- Carries a servo motor's rear bearing and encloses its encoder. Front joint z = 0, z to the rear, y up.
- Housing: bore 131 x 6.5, O-ring 128 x 1.5, 3 mm dowel at (26.5, 63.8), four M4 threads on a 142 circle, 36° from vertical.
- Bearing 25 x 52 x 15, z = -18.5 to -3.5, free to slide; a wave washer 2.4 high behind it gives 100 N. Radial load 350 N.
- Cover: pilot 130.92 x 6, its tip at z = 39; gasket face z = 44.2; four M4 screws on the 142 circle, 36° from horizontal.
- Encoder, 36.5 across, from z = 9.3; its spring plate needs M3 threads at x = ±36, z = 14.
- At z = 14 also: earth screw M4 at (48, -12), socket screw M3 at (-47, 14).
- A small plug and an 8.5 mm earth lug must pass rearward, past no sharp edge.
- Connector on top: x = -22, z = 18, seat y = 68, 15 mm port, four M2.5 on a 21 square.
- About 100 °C; 5,000 a year.

Posts, bearing boss and a deep room in one piece suit a die casting, here in A380 with 3.5 mm walls. Pilot, bearing seat and joint faces are then turned.

- A 4.5 mm floor parts the winding from the encoder room. The bearing boss hangs forward from it, 60 mm outside a 52 mm seat, so it takes no length from the encoder.
- The seat runs 2.4 mm past the bearing, which is the wave washer's working height.
- Six ribs stiffen the floor. They are only 3 mm high and end 2.3 mm below the encoder's spring plate.
- Four posts rise to z = 14 and are faced at one level.
- Two 14 mm windows pass plug and lug. The wall there is thinned to 3 mm for a grommet.
- A ledge at z = 39 stops the cover's pilot, so the cover screws cannot crush the gasket.
- The corner lobes are cored 33.5 mm deep from the front, to avoid thick metal round the long screws.

The part in build123d (millimetres):

```python
"""Rear shield. Its own z = 0 is the front joint; SHIELD_AT, COVER_AT, REAR_BEARING_AT and FEEDBACK_AT count from the motor's mounting face, 254.5 further forward."""

import functools
import math
from build123d import *

BODY_R = 70  # arcs at the sides and the bottom
FLAT = 68.5  # top face and upright lower sides, from the axis
SIDE_LEAN = 10  # degrees, of the flats beside each arc
FLUTE, FLUTE_R, LOBE_R = 48, 10, 4  # corner flutes for the mounting bolts
TOP_HALF, BEVEL_LOW = 36.5, 63  # where the top's bevels begin and end
SIDE_APEX = BODY_R / math.cos(math.radians(SIDE_LEAN))
LOBE = SIDE_APEX - FLUTE * math.tan(math.radians(SIDE_LEAN))
SHIELD_AT = 254.5
COVER_AT = 299.5
STOCK = 0.5  # on faces that are machined
DRAFT, CORE_DRAFT, PIN_DRAFT = 1, 1.5, 2  # degrees: outside, inside and in holes
PIN_DEEP, RIB_END = 11, 67.5
WALL, RIB, CAST_R, FLOOR_R = 3.5, 3, 2, 0.6
LEAD_IN = 0.5
PILOT_D, PILOT_L, PILOT_PLAY, PILOT_BORE = 131, 6, 0.08, 124
GROOVE_D, GROOVE_W, GROOVE_FROM = 128.6, 2, 2  # GROOVE_FROM: from the pilot's tip
GASKET_GAP = 0.8
LAND_R, LEDGE_R, LAND_W = 62.5, 63, 12  # lands that the cover's pilot stands on
DOWEL_D, DOWEL_L, DOWEL_SPOT = 3, 10, (26.5, 63.8)
DOWEL_FREE = 3.2
DOWEL_LAND = (DOWEL_SPOT[0], DOWEL_SPOT[1] - 2 * DOWEL_D, 90, 2 * DOWEL_D)
SHIELD_L, SHIELD_LEDGE = COVER_AT - GASKET_GAP - SHIELD_AT, COVER_AT - PILOT_L - SHIELD_AT
TIE_R, TIE_SPREAD = 71, 9  # in pairs, so many degrees to each side of the diagonals
TIE_D = 4
TIE_HOLE = 4.5
COVER_THREAD = 9
TAP_DRILL = {2.5: 2.05, 3: 2.5, 4: 3.3, 5: 4.2, 8: 6.8}
PITCH = {2.5: 0.45, 3: 0.5, 4: 0.7, 5: 0.8, 8: 1.25}
REAR_OD = 52
REAR_W = 15
REAR_BEARING_AT = 236
WAVE_HIGH = 2.4
SHIELD_GROW = 0.4  # at the rear face, so that the draft lies evenly about the housing's section
FLARE_L, LINE_AT, LINE_R = 16, -2, 0.6  # flare of the lower corners; line along each side
BOSS_D, BOSS_HOLE = 60, 42  # bearing boss
RECESS_D, RECESS_END_D, RECESS_DEEP = 7.6, 6, 34  # the lobes are cored from the front
HEAD_SINK_D, HEAD_SINK = 7.5, 4.5  # narrow, to leave the cover's gasket a land
POST_TOP, POST_D, ENCODER_POST, EARTH_POST, SOCKET_POST = 14, 8, 36, (48, -12), (-47, 14)
WINDOW_D, SENSOR_WINDOW, EARTH_WINDOW = 14, (-18, 45), (38, 31)  # the sensor plug and the earth lug pass them
GROMMET_WALL = 3
GROMMET_SEAT_D = 20
FLOOR_T, RIB_HIGH, EARTH_SCREW_L = 4, 3, 8  # the ribs stay over 2 below the encoder's spring plate
FOOT_CORE, FOOT_CORE_D = (64, -41.5), 4
SPRING_SCREW_L = 6
CONNECTOR_X = 22
FEEDBACK_AT = 272.5
PAD_HIGH, PAD_W, PAD_R = 68, 28, 4  # milled seat on the rear shield
PORT_D, PORT_DEEP, PAD_T, BASE_THREAD, BASE_DRILL = 15, 14, 6.5, 4.8, 5.6
BUSH_SINK_D = 19
BUSH_SINK = 1
BASE_HOLES = 21
BASE_SCREW = 2.5
FOOT = (Align.CENTER, Align.CENTER, Align.MIN)
HANG = (Align.CENTER, Align.CENTER, Align.MAX)


def tan(degrees):
    return math.tan(math.radians(degrees))


def turned(x, y, degrees):
    c, s = math.cos(math.radians(degrees)), math.sin(math.radians(degrees))
    return x * c - y * s, x * s + y * c


def ring_of(radius, count, first=0):
    return [turned(radius, 0, first + 360 * k / count) for k in range(count)]


def pairs_of(radius, spread):
    """Eight places, so many degrees to each side of the diagonals."""
    return ring_of(radius, 4, 45 - spread) + ring_of(radius, 4, 45 + spread)


TIE_SPOTS = pairs_of(TIE_R, TIE_SPREAD)
SHIELD_SPOTS = [(x, y) for x, y in TIE_SPOTS if abs(y) > abs(x)]
COVER_SPOTS = [(x, y) for x, y in TIE_SPOTS if abs(y) < abs(x)]
BASE_SPOTS = [(x * BASE_HOLES / 2, y * BASE_HOLES / 2) for x, y in ((1, 1), (-1, 1), (-1, -1), (1, -1))]
POST_SPOTS = [(ENCODER_POST, 0), (-ENCODER_POST, 0)]


def outline(corners, plane=Plane.XY):
    """A face from corners (x, y) or (x, y, radius)."""
    if sum(a[0] * b[1] - b[0] * a[1] for a, b in zip(corners, corners[1:] + corners[:1])) < 0:
        corners = corners[::-1]
    with BuildSketch(plane) as sketch:
        with BuildLine():
            radii = [c[2] if len(c) > 2 else 0 for c in corners]
            if any(radii):
                FilletPolyline([c[:2] for c in corners], radius=radii, close=True)
            else:
                Polyline([c[:2] for c in corners], close=True)
        make_face()
    return sketch.sketch


def profile(corners):
    """Half a section through the axis, from corners (radius, z)."""
    return outline(corners, Plane.XZ)


def drafted(sketch, wide_at, narrow_at, degrees):
    """A sketch drawn out along z from its wide end to its narrow one."""
    with BuildPart() as prism:
        extrude(sketch, amount=abs(narrow_at - wide_at), taper=degrees)
        if narrow_at < wide_at:
            mirror(about=Plane.XY, mode=Mode.REPLACE)
    return prism.part.moved(Location((0, 0, wide_at)))


def section_corners(grow=0.0, feet=False):
    """The body's section, grown all round; with feet its lower sides stand upright."""
    apex = (BODY_R + grow) / math.cos(math.radians(SIDE_LEAN))
    flute, flat = FLUTE + grow, FLAT + grow
    lobe = apex - flute * tan(SIDE_LEAN)
    bevel = math.degrees(math.atan2(FLAT - BEVEL_LOW, FLUTE - TOP_HALF))
    upper = [(TOP_HALF + grow * tan(bevel / 2), flat, max(3 + grow, 0)), (flute, BEVEL_LOW + grow * tan(45 - bevel / 2), max(2 + grow, 0)),
             (flute, flute, FLUTE_R - grow), (lobe, flute, LOBE_R + grow), (apex, 0, BODY_R + grow)]
    side = [(flat, -(apex - flat) / tan(SIDE_LEAN), 10 - grow), (flat, -flute, LOBE_R + grow)] if feet else [(lobe, -flute, LOBE_R + grow)]
    right = upper + side + [(flute, -flute, FLUTE_R - grow), (flute, -lobe, LOBE_R + grow)]
    return right + [(0, -apex, BODY_R + grow)] + [(-x, y, r) for x, y, r in reversed(right)]


def hollow(rear, floor, grow, more):
    """The room in a casting: its section less an even wall, a land at each screw, and more lands (x, y, angle, width)."""
    lands = [(x * LAND_R / TIE_R, y * LAND_R / TIE_R, math.degrees(math.atan2(y, x)), LAND_W) for x, y in TIE_SPOTS] + more
    with BuildPart() as room:
        with BuildSketch(Plane.XY.offset(rear)):
            add(outline(section_corners(grow - WALL)))
            for x, y, angle, wide in lands:
                with Locations(Location((x, y, 0), (0, 0, angle))):
                    RectangleRounded(20, wide, CAST_R, align=(Align.MIN, Align.CENTER), mode=Mode.SUBTRACT)
            offset(amount=-CAST_R)
            offset(amount=CAST_R)
        extrude(amount=floor - rear)
        draft(room.faces() - room.faces().filter_by(Plane.XY), Plane.XY.offset(rear), -CORE_DRAFT)
        fillet(room.faces().sort_by(Axis.Z)[0].edges(), FLOOR_R)
    return room.part


def pilot_corners(groove=False):
    """A pilot that points to -z from a joint face at z = 0, from its tip to its root."""
    r = (PILOT_D - PILOT_PLAY) / 2
    near, far = GROOVE_FROM - PILOT_L, GROOVE_FROM + GROOVE_W - PILOT_L
    return [(r - LEAD_IN, -PILOT_L), (r, LEAD_IN - PILOT_L), *([(r, near), (GROOVE_D / 2, near), (GROOVE_D / 2, far), (r, far)] if groove else []), (r, 0)]


def pilot_waste(inside, groove=False):
    """What is turned away round a pilot and from its tip."""
    return profile([(inside, -PILOT_L - 2), (inside, -PILOT_L), *pilot_corners(groove), (100, 0), (100, -PILOT_L - 2)])


def socket_waste(face, floor, inside):
    """What is turned away from a rear face and from the bore that takes a pilot."""
    r = PILOT_D / 2
    return profile([(inside, face + 2), (inside, floor), (r, floor), (r, face - LEAD_IN), (r + LEAD_IN, face), (100, face), (100, face + 2)])


def socket_core(rear, floor):
    """That bore as cast."""
    r = PILOT_D / 2 - STOCK
    return profile([(0, rear), (r + 0.2, rear), (r, floor + STOCK, FLOOR_R), (LEDGE_R + STOCK, floor + STOCK), (LEDGE_R - STOCK, floor - STOCK), (0, floor - STOCK)])


def drill_depth(d, thread):
    return thread + 4 * PITCH[d]


def drilled(d, deep):
    """A blind hole from z = 0 down, with a point of 140 degrees."""
    with BuildPart() as hole:
        revolve(profile([(0, 1), (d / 2, 1), (d / 2, -deep), (0, -deep - d / 2 / tan(70))]), Axis.Z)
    return hole.part


def core_pin(d, deep):
    """A cast hole from z = 0 down."""
    with BuildPart() as hole:
        revolve(profile([(0, 0), (d / 2, 0), (d / 2 - deep * tan(PIN_DRAFT), -deep, 0.6), (0, -deep)]), Axis.Z)
    return hole.part


def tapped(d, thread, deep=None):
    """A tapped hole from z = 0 down."""
    core, deep = TAP_DRILL[d] / 2, deep or drill_depth(d, thread)
    with BuildPart() as hole:
        revolve(profile([(0, 1), (d / 2, 1), (d / 2, -thread), (core, -thread), (core, -deep), (0, -deep - core / tan(70))]), Axis.Z)
    return hole.part


def port_holes():
    """A connector's port and screw holes, from z = 0 down. The screws stand outside the base's seal, so their holes are blind."""
    with BuildPart() as holes:
        Cylinder(PORT_D / 2, PORT_DEEP, align=HANG)
        Cylinder(BUSH_SINK_D / 2, BUSH_SINK, align=HANG)
        with Locations(BASE_SPOTS):
            add(tapped(BASE_SCREW, BASE_THREAD, BASE_DRILL))
    return holes.part


def from_front(spots, z):
    return [Location((x, y, z), (180, 0, 0)) for x, y in spots]


def from_rear(spots, z):
    return [Location((x, y, z)) for x, y in spots]


def from_top(x, high, z):
    return Location((x, high, z), (-90, 0, 0))


@functools.cache
def shield_casting():
    rear, tip = SHIELD_L + STOCK, -PILOT_L - STOCK
    mouth, seat_end = REAR_BEARING_AT - 1 - SHIELD_AT - STOCK, REAR_BEARING_AT + REAR_W + WAVE_HIGH - SHIELD_AT - STOCK
    lands = [(-CONNECTOR_X - CAST_R, PAD_HIGH - PAD_T, 90, PAD_W + 2 * CAST_R), DOWEL_LAND]
    with BuildPart() as shield:
        # the lower corners flare out from the housing's section
        add(drafted(outline(section_corners(SHIELD_GROW, feet=True)), rear, -STOCK, DRAFT))
        extrude(outline([(LOBE - 1, -STOCK), (FLAT + 3, FLARE_L * 1.45), (FLAT + 3, rear), (-FLAT - 3, rear), (-FLAT - 3, FLARE_L * 1.45), (1 - LOBE, -STOCK)], Plane.XZ), amount=100, both=True, mode=Mode.INTERSECT)
        add(drafted(outline(section_corners(SHIELD_GROW)), rear, -STOCK, DRAFT))
        for side in (1, -1):
            with Locations(Location((side * (BODY_R + SHIELD_GROW), LINE_AT, rear), (0, side * DRAFT, 0))):
                Cone(LINE_R + 0.4, LINE_R - 0.2, rear + 2, align=HANG, mode=Mode.SUBTRACT)
        # encoder room, pilot and bearing boss
        add(hollow(rear, FLOOR_T, SHIELD_GROW, lands), mode=Mode.SUBTRACT)
        revolve(socket_core(rear, SHIELD_LEDGE), Axis.Z, mode=Mode.SUBTRACT)
        revolve(profile([(PILOT_D / 2 + STOCK + 0.2, -STOCK), (PILOT_D / 2 + STOCK, tip), (PILOT_BORE / 2, tip), (PILOT_BORE / 2 - 0.4, -STOCK, 1), (BOSS_D / 2 + 0.6, -STOCK, CAST_R), (BOSS_D / 2, mouth),
                         (0, mouth), (0, 1), (PILOT_D / 2 + STOCK + 0.2, 1)]), Axis.Z)
        # ribs and posts
        span = RIB_END - BOSS_HOLE / 2
        with BuildSketch(Plane.XY.offset(FLOOR_T - 1)):
            with PolarLocations(BOSS_HOLE / 2 + span / 2, 6, 20):
                Rectangle(span, RIB + 0.5)
        extrude(amount=RIB_HIGH + 1, taper=2 * CORE_DRAFT)
        with Locations(from_rear(POST_SPOTS + [EARTH_POST, SOCKET_POST], POST_TOP + STOCK)):
            Cone(POST_D / 2 + 0.6, POST_D / 2, POST_TOP + STOCK - FLOOR_T + 1, align=HANG)
        fillet(shield.edges(Select.NEW), FLOOR_R)
        # cored bearing seat, windows for leads and recesses in the lobes
        revolve(profile([(0, mouth), (REAR_OD / 2 - 0.3, mouth), (REAR_OD / 2 - 0.8, seat_end, 1), (BOSS_HOLE / 2, seat_end), (BOSS_HOLE / 2 - 0.4, FLOOR_T), (0, FLOOR_T)]), Axis.Z, mode=Mode.SUBTRACT)
        with Locations(from_rear([SENSOR_WINDOW, EARTH_WINDOW], -STOCK)):
            Cone(WINDOW_D / 2 + 0.1, WINDOW_D / 2, GROMMET_WALL, align=FOOT, mode=Mode.SUBTRACT)
            with Locations((0, 0, GROMMET_WALL)):
                Cone(GROMMET_SEAT_D / 2, GROMMET_SEAT_D / 2 + 0.2, FLOOR_T + STOCK - GROMMET_WALL, align=FOOT, mode=Mode.SUBTRACT)
        with Locations(from_rear(TIE_SPOTS, -STOCK)):
            Cone(RECESS_D / 2, RECESS_END_D / 2, RECESS_DEEP, align=FOOT, mode=Mode.SUBTRACT)
        with Locations(from_rear(SHIELD_SPOTS, rear)):
            add(core_pin(HEAD_SINK_D - 0.5, HEAD_SINK + STOCK / 2), mode=Mode.SUBTRACT)
        with Locations(from_rear(COVER_SPOTS, rear)):
            add(core_pin(TAP_DRILL[TIE_D] - 0.4, COVER_THREAD - 2), mode=Mode.SUBTRACT)
        with Locations(from_rear([(side * FOOT_CORE[0], FOOT_CORE[1]) for side in (1, -1)], rear)):
            add(core_pin(FOOT_CORE_D, PIN_DEEP + 1), mode=Mode.SUBTRACT)
    return shield.part


@functools.cache
def make_shield():
    mouth, seat_end = REAR_BEARING_AT - 1 - SHIELD_AT, REAR_BEARING_AT + REAR_W + WAVE_HIGH - SHIELD_AT
    with BuildPart() as shield:
        add(shield_casting())
        revolve(pilot_waste(55, groove=True), Axis.Z, mode=Mode.SUBTRACT)
        revolve(socket_waste(SHIELD_L, SHIELD_LEDGE, 0), Axis.Z, mode=Mode.SUBTRACT)
        # bearing seat 52 H7
        revolve(profile([(0, mouth - 2), (40, mouth - 2), (40, mouth), (REAR_OD / 2 + LEAD_IN, mouth), (REAR_OD / 2, mouth + LEAD_IN), (REAR_OD / 2, seat_end), (0, seat_end)]), Axis.Z, mode=Mode.SUBTRACT)
        with Locations(from_rear(POST_SPOTS + [EARTH_POST, SOCKET_POST], POST_TOP)):
            Cylinder(POST_D / 2 + 1, 2, align=FOOT, mode=Mode.SUBTRACT)
        with Locations(from_rear(POST_SPOTS + [SOCKET_POST], POST_TOP)):
            add(tapped(3, SPRING_SCREW_L + 1), mode=Mode.SUBTRACT)
        with Locations(from_rear([EARTH_POST], POST_TOP)):
            add(tapped(4, EARTH_SCREW_L + 1), mode=Mode.SUBTRACT)
        with Locations(from_rear(SHIELD_SPOTS, SHIELD_L)):
            CounterBoreHole(TIE_HOLE / 2, HEAD_SINK_D / 2, HEAD_SINK, SHIELD_L - RECESS_DEEP + 2)
        with Locations(from_rear(COVER_SPOTS, SHIELD_L)):
            add(tapped(TIE_D, COVER_THREAD), mode=Mode.SUBTRACT)
        with Locations(from_front([DOWEL_SPOT], 0)):
            add(drilled(DOWEL_FREE, DOWEL_L / 2 + 1), mode=Mode.SUBTRACT)
        # seat, port and screw holes of the feedback connector
        pad = from_top(-CONNECTOR_X, PAD_HIGH, FEEDBACK_AT - SHIELD_AT)
        with BuildSketch(Plane(pad)):
            RectangleRounded(PAD_W, PAD_W, PAD_R)
        extrude(amount=2, mode=Mode.SUBTRACT)
        with Locations(pad):
            add(port_holes(), mode=Mode.SUBTRACT)
    return shield.part


result = make_shield()
```
